- Holds a robot's hand pendant on the side of a control box; the user lifts it off with one hand.
- Datum: x from the pendant's middle, y = 0 on the box's wall (outside is −y), z = 0 on its roof.
- Pendant: 0.84 kg; four studs in a 67 mm square centred at x = 2, z = −67. Each has a 4.5 mm shoulder, 2.2 mm long, and an 8 mm head, 2 mm thick.
- Wall: two M3 threaded posts at x = −31.5 and 35.5, z = −67, standing 2.5 mm proud. The pendant lies flat over them.
- Roof: M4 threads at x = −34 and −10, y = 16.
- Load: 200 N down on the stop button, at x = 105.
- Indoor use. Made 200 times a year.

Four keyholes let the pendant lift 9 mm and come away without a catch. Each has a 9 mm hole for the stud's head and a 4.8 mm slot below it for the shoulder.

The sheet is 2 mm stainless, which leaves the 2.2 mm shoulders 0.2 mm of play. It stands 2.5 mm off the wall, enough for the 2 mm heads behind it.

The button lies 69.5 mm outside the nearest studs, so a 200 N push also tries to turn the pendant. The sides of the slots resist that. A stud then carries about 150 N, or 150/(4.5 × 2) = 17 MPa on the sheet's edge.

A lip, 45 mm wide, bends over the roof, rests on it and is held by two M4 screws. Two countersunk M3 screws hold the plate to the wall and leave its face flat for the pendant. The blank is laser cut, bent once and tumbled, since hands touch it.

The part in CadQuery (millimetres):

```python
"""Pendant hanger. Screwed to the box's roof and wall; the pendant's studs hang in its keyholes. x from the pendant's middle, y from the box's wall, z from its roof."""

import cadquery as cq

CLEAR = {3: 3.4, 4: 4.5, 5: 5.5, 6: 6.6, 8: 9, 10: 11}  # ISO 273 clearance holes
BEND_R = 2  # inside radius on the brake
DECK_Z = 630
BOX_H = 470
BOX_TOP = DECK_Z + BOX_H
PENDANT_Z = 1033
PENDANT_HOLES = 67
PENDANT_HOLES_X = 2
KEYHOLE_D, KEYHOLE_LIFT, STUD_SHOULDER = 9, 9, (4.5, 2.2, 2)  # it hangs on four studs (shoulder across and long, head) and lifts off
HANGER_T, HANGER_GAP, HANGER_W, HANGER_LIP, HANGER_LIP_X, HANGER_SCREWS = 2, 2.5, 90, (45, 26), -22, (-12, 12)

HANGER_TOP_SCREWS = [(HANGER_LIP_X + dx, 16) for dx in HANGER_SCREWS]

x, (lip_w, lip_l), middle, face = PENDANT_HOLES_X, HANGER_LIP, PENDANT_Z - BOX_TOP, -HANGER_GAP - HANGER_T

plate = (
    cq.Workplane("XZ", origin=(x - HANGER_W / 2 - 4, -HANGER_GAP, middle - HANGER_W / 2))
    .rect(HANGER_W + 4, -8 - (middle - HANGER_W / 2), centered=False)
    .extrude(HANGER_T)
    .edges("|Y")
    .fillet(3)
)

lip = (
    cq.Workplane("YZ", origin=(HANGER_LIP_X, 0, 0))
    .moveTo(lip_l, HANGER_T)
    .lineTo(face + BEND_R + HANGER_T, HANGER_T)
    .tangentArcPoint((face, -BEND_R), relative=False)
    .lineTo(face, -10)
    .lineTo(-HANGER_GAP, -10)
    .lineTo(-HANGER_GAP, -BEND_R)
    .tangentArcPoint((-HANGER_GAP + BEND_R, 0), relative=False)
    .lineTo(lip_l, 0)
    .close()
    .extrude(lip_w / 2, both=True)
)

front = cq.Workplane("XZ", origin=(x, face, middle))
r = STUD_SHOULDER[0] / 2 + 0.15

hanger = (
    plate.union(lip)
    # keyholes
    .copyWorkplane(front)
    .center(0, (KEYHOLE_LIFT + 0.15) / 2)
    .rarray(PENDANT_HOLES, PENDANT_HOLES, 2, 2)
    .slot2D(KEYHOLE_LIFT - 0.15 + 2 * r, 2 * r, 90)
    .cutBlind(-HANGER_T)
    .copyWorkplane(front)
    .center(0, KEYHOLE_LIFT)
    .rarray(PENDANT_HOLES, PENDANT_HOLES, 2, 2)
    .hole(KEYHOLE_D)
    # for ISO 10642 heads
    .copyWorkplane(front)
    .pushPoints([(-PENDANT_HOLES / 2, 0), (PENDANT_HOLES / 2, 0)])
    .cskHole(CLEAR[3], 2 * 1.12 * 3, 90)
    # screws into the roof
    .copyWorkplane(cq.Workplane("XY", origin=(0, 0, HANGER_T)))
    .pushPoints(HANGER_TOP_SCREWS)
    .hole(CLEAR[4])
)

result = hanger
```
